- A UAV is hung nose down from a removable 6 mm cross rod. Two of these brackets, side by side, pass its weight into a bulkhead.
- Measure x aft from the bulkhead's rear face and z up from the thrust line.
- The rod's axis is at x = 6, z = 30. The rod must slide out sideways.
- The bulkhead is 3 mm thick. Its slot for each bracket is 20.2 x 3.2 mm, centred at z = 46.
- A 3 mm antenna shelf lies on top, with its underside at z = 72. Its slot is also 20.2 x 3.2 mm, running fore and aft and centred at x = 18.
- The loaded aircraft weighs 3.4 kg, so the rod pushes each bracket aft with 17 N.
- Build quantity: 600 a year.

The rod pulls the bracket away from the bulkhead, so the glued joint matters most. I cut the piece by laser from 3 mm plywood to suit both slots.

Its foot is 52 mm tall against the bulkhead, and a 20 mm tab passes through. The rod pulls 16 mm below the tab's middle, so the foot pries against the bulkhead at its top and the tab holds 17 × 42 / 26 = 27 N. Its two faces alone give 2 × 20 × 3 = 120 mm² of glue, which makes 0.23 MPa.

The 6.2 mm hole lets the rod slide out. Behind it, on the loaded side, there are 13 mm of wood to the sloping edge. Bearing pressure is 17 / (6 × 3), about 1 MPa.

The upper edge runs 36 mm aft to support the shelf, with a second 20 mm tab in its middle. Below, the rear edge slopes forward, because only the rod needs wood there.

The part in CadQuery (millimetres):

```python
"""Rod lug. Takes the aircraft's weight from the cross rod into the bulkhead, and carries the antenna shelf.

Drawn flat: x runs aft from the bulkhead's rear face, y is the brief's z, and the thickness is centred on z = 0.
HATCH_END (the bulkhead's front face) and the x of CROSS_ROD_AT are measured from the aircraft's nose.
"""

import cadquery as cq

HATCH_END = 688
PLY = 3
PLAY = 0.2
LUG_L = 36
LUG_Z = (20, 72)
LUG_TAB_Z = 46
LUG_TAB = 20
CROSS_ROD_AT = (697, 0, 30)
CROSS_ROD_D = 6

lug = (
    cq.Workplane("XY")
    .polyline([(0, LUG_Z[0]), (LUG_L / 2, LUG_Z[0]), (LUG_L, LUG_Z[1] - 10), (LUG_L, LUG_Z[1]), (0, LUG_Z[1])])
    .close()
    .extrude(PLY / 2, both=True)
    .union(cq.Workplane("XY").center(0, LUG_TAB_Z).box(2 * PLY, LUG_TAB, PLY))
    .union(cq.Workplane("XY").center(LUG_L / 2, LUG_Z[1]).box(LUG_TAB, 2 * PLY, PLY))
    .cut(
        cq.Workplane("XY")
        .center(CROSS_ROD_AT[0] - HATCH_END - PLY, CROSS_ROD_AT[2])
        .circle((CROSS_ROD_D + PLAY) / 2)
        .extrude(PLY, both=True)
    )
)

result = lug
```
